Under the nose of a small robot runs a swivel caster, with a lidar directly above it. One part carries both.

Datum: chassis top on the caster's swivel axis; x forward, y left, z up.
- Caster: M8 stem, 15 mm long, seating upwards against a level face at z 22.2.
- A round splash wall, 62 mm across, surrounds the caster up to z 19.2. The chassis is open to 32 mm either side of the centre.
- Chassis: M4 threads at x ±14, y ±63; its edge is at y ±77.
- Lidar (180 g): four M3 spacers standing on a level face, at x −18 and 14, y ±35.
- Load: 45 N upwards in hard braking; take 100 N for bumps.
- Damp floors; 1,500 a year.

The caster needs a seat above an opening and the lidar needs a level one over the same spot, so a top hat does both with its roof. It is laser-cut from 3.04 mm DC01, bent four times and zinc-plated.

The cheeks stand 86 mm apart inside, well clear of the splash wall, and this also leaves flat roof for the lidar's holes at y ±35. The feet reach y ±70, short of the chassis edge.

At 46 mm long, the roof keeps 3.5 mm of metal behind the rear lidar holes. Treated as a simple beam, 100 N at mid-span gives 2.15 Nm; beside the 8.4 mm stem hole that is about 37 MPa.

The M3 holes are tapped straight into the roof, six turns deep, so the spacers need no nuts in the space beside the caster.

The model, in build123d:

```python
"""Front bracket. x and y start at the caster's swivel axis, but z starts at the floor, 20.76 below the chassis top."""

from build123d import *

CLEAR_M4 = 4.5
PLATE, BEND_R = 3.04, 3  # 11 gauge steel
CHASSIS_Z = 16
CHASSIS_T = 4.76
CHASSIS_TOP = CHASSIS_Z + CHASSIS_T
FRONT_CASTER_X = 158
CASTER_TOP = 43
STEM_D = 8
FOOT_L, FOOT_HOLE = 24, 17
FRONT_HAT = dict(length=46, half=46, under=CASTER_TOP, screws=(-14, 14))
LIDAR_X = 156
LIDAR_HOLES = [(x, y) for x in (-16, 16) for y in (-35, 35)]
UP = (Align.CENTER, Align.CENTER, Align.MIN)
CUT = Mode.SUBTRACT


def folded(plane, points, t, r):
    """The section of a strip t thick that lies to the left of the points, with square bends of inside radius r."""
    ways = [(Vector(b) - Vector(a)).normalized() for a, b in zip(points, points[1:])]
    lefts = [Vector(-w.Y, w.X) * t for w in ways]
    other = [Vector(p) + n for p, n in zip(points, [lefts[0], *(a + b for a, b in zip(lefts, lefts[1:])), lefts[-1]])]
    with BuildSketch(plane) as s:
        with BuildLine():
            Polyline(*points, *other[::-1], close=True)
        make_face()
        for p, q, a, b in zip(points[1:], other[1:], ways, ways[1:]):
            inner, outer = (q, p) if a.cross(b).Z > 0 else (p, q)
            fillet(s.vertices().sort_by_distance(inner)[0], r)
            fillet(s.vertices().sort_by_distance(outer)[0], r + t)
    return s.sketch


LIDAR_POSTS = [(LIDAR_X + x, y) for x, y in LIDAR_HOLES]


def hat(length, half, under, screws, reach=0):
    """A top-hat bracket that straddles a caster, drawn out forward by `reach`."""
    toe, inner = half + FOOT_L, half - PLATE
    with BuildPart() as p:
        extrude(folded(Plane.YZ.offset(-length / 2), [(-toe, CHASSIS_TOP), (-inner, CHASSIS_TOP), (-inner, under), (inner, under), (inner, CHASSIS_TOP), (toe, CHASSIS_TOP)], PLATE, BEND_R),
                length + reach, dir=(1, 0, 0))
        with Locations(*[(x, s * (half + FOOT_HOLE), CHASSIS_TOP) for x in screws for s in (1, -1)]):
            Cylinder(CLEAR_M4 / 2, PLATE, align=UP, mode=CUT)
    return p.part


blank = hat(**FRONT_HAT)
with BuildPart() as p:
    add(blank)
    with BuildSketch(Plane.XY.offset(FRONT_HAT["under"])):
        Circle(STEM_D / 2 + 0.2)
        with Locations(*[(x - FRONT_CASTER_X, y) for x, y in LIDAR_POSTS]):
            Circle(3 / 2)
    extrude(amount=PLATE, mode=CUT)

result = p.part
```
